A pool robot's charging socket needs a cover that keeps sand and leaves out of its contacts; the socket itself is already sealed. Take the top face of the control panel as datum. The socket's round neck is 11 mm across and ends 0.5 mm below that face. The wider hexagon under it starts 3.8 mm below. The panel's hole round the neck is 15 mm. A push button's 16.4 mm recess is centred 17.5 mm behind the socket, and screw heads lie 37 mm to each side.

The owner opens it with wet fingers before every charge. Chlorine, sun and 3 m of water are normal. Yearly need: 30,000.

The cover has to hold by its own stretch, since neither neighbour offers a catch. Silicone does that and stands chlorine and sun. It is compression moulded and parted under its top.

A skirt with a 10.4 mm bore is stretched over the 11 mm neck. It is 3.6 mm long, so it stops 0.2 mm above the hexagon and the top can lie on the panel. At 13.6 mm outside before stretching, it enters the 15 mm hole.

The top is 38 x 17 mm and 3.5 mm thick. Its long ends reach 12 mm past the skirt, which gives a fingertip something to lift. Across, 17 mm leaves 0.8 mm to the button's recess. The upper edge is rounded by 2 mm.

CAD program (CadQuery, mm):

```python
"""Socket cap."""

import cadquery as cq

THIN = 2.5
PANEL_Z = 202.5
TOWER_TOP = 199
SOCKET_HEX = 2.2
SOCKET_NECK = 11

cap = (
    cq.Workplane("XY")
    .box(38, 17, 3.5, centered=(True, True, False))
    .edges("|Z")
    .fillet(6)
    .faces(">Z")
    .edges()
    .fillet(2)
)

# its skirt is stretched over the neck of the charging socket
skirt = (
    cq.Workplane("XY")
    .circle(SOCKET_NECK / 2 + 1.3)
    .circle(SOCKET_NECK / 2 - 0.3)
    .extrude(TOWER_TOP + SOCKET_HEX + 0.2 - PANEL_Z - THIN)
)

result = cap.union(skirt)
```
